Two uprights guide the moving inner mast of a 3 t forklift. Design one; the pair is symmetrical, and 80 are needed a year.

The datum is the upright's lower end, which is welded to a sill.
- Two rollers, 123.7 mm in diameter with a 37 mm wide tread, run inside it. They are 1,380 mm apart. The lower one travels from 100 to 600 mm, the upper from 1,480 to 1,980 mm.
- The rollers push fore and aft, in opposite directions, with up to 15 kN each.
- The inner mast's face runs parallel to the upright. The tread lies from 4.5 to 41.5 mm off that face, and a bronze pad on the roller's axis rubs 47.5 mm from it, with 0.5 mm play.
- A flat side plate is welded along the back.

The mast works outdoors and the tracks are greased. Nothing may stand above 2,080 mm, where the head plate of the lowered inner mast comes to rest over the upright.

The rollers need two facing tracks and the pad needs a third face between them. A rolled mast channel offers all three without machining, so the part is sawn to length from S355 channel and welded in.

The section is 166 mm wide and 65 mm deep, 21 mm thick throughout. That leaves a 124 mm gap, 0.3 mm over the roller, so the gap is ordered with a plus tolerance only. The open edges stand 4 mm off the inner mast.

Rollers pushing 15 kN at 1,380 mm apart bend the upright with 20.7 kN m. Its section modulus is 214 cm³, so the stress is 97 MPa, before the side plate helps.

At full lift the upper roller's edge reaches 1,980 + 62 = 2,042 mm. A length of 2,060 mm keeps it on the track with 18 mm to spare, and ends 20 mm below the lowered head plate.

The model, in CadQuery:

```python
"""Outer upright."""

import cadquery as cq

CHANNEL_W = 166
CHANNEL_H = 65
CHANNEL_T = 21
MAST_FOOT = 90
OUTER_TOP = 2150

length = OUTER_TOP - MAST_FOOT
width = CHANNEL_W

result = (
    cq.Workplane("XY")
    .polyline(
        [
            (-width / 2, 0),
            (width / 2, 0),
            (width / 2, CHANNEL_H),
            (width / 2 - CHANNEL_T, CHANNEL_H),
            (width / 2 - CHANNEL_T, CHANNEL_T),
            (CHANNEL_T - width / 2, CHANNEL_T),
            (CHANNEL_T - width / 2, CHANNEL_H),
            (-width / 2, CHANNEL_H),
        ]
    )
    .close()
    .extrude(length)
)
```
